A driven wheel of an 80 kg indoor robot runs on two 6004 bearings (20 x 42 x 12) in one 42 H7 bore. We need the piece that keeps their outer rings 11 mm apart, so that a side load on the wheel, up to 200 N, passes from one ring to the other. Between the inner rings sits a sleeve 26 mm across that turns with the axle, up to 170 rpm, and mustn't be touched; nor may the bearings' seals. The space is closed and dry. We build 300 a year.

The piece only takes compression, so its length and squareness matter more than its strength. I turn it from free-cutting steel tube, part it off and face it to 11 mm, then blacken it.

Outside it is 41.9 mm, which slides into the 42 bore without a press. The bore is 37 mm: that puts the end faces on the outer rings and leaves 5.5 mm all round to the turning sleeve. The section is π/4 × (41.9² − 37²) = 304 mm², so 200 N gives under 1 MPa.

All four edges have a 0.3 mm chamfer. They keep burrs off the faces that set the distance and still leave a land 1.85 mm wide.

The part in FreeCAD (millimetres):

```python
"""Outer spacer."""

import FreeCAD as App
import Part
from FreeCAD import Vector

WHEEL_BEARING = (20, 42, 12)
SPACER_L = 11
SHOULDER_D = 37


def spun(profile):
    """Revolves corners (diameter, z) about the z axis."""
    points = [Vector(d / 2, 0, z) for d, z in profile]
    face = Part.Face(Part.makePolygon(points + points[:1]))
    return face.revolve(Vector(0, 0, 0), Vector(0, 0, 1), 360)


def sleeve_profile(outer, bore, length):
    c = 0.3
    return [(bore + 2 * c, 0), (outer - 2 * c, 0), (outer, c), (outer, length - c), (outer - 2 * c, length), (bore + 2 * c, length), (bore, length - c), (bore, c)]


OUTER_SPACER = (WHEEL_BEARING[1] - 0.1, SHOULDER_D, SPACER_L)

result = spun(sleeve_profile(*OUTER_SPACER))
Part.show(result)
```
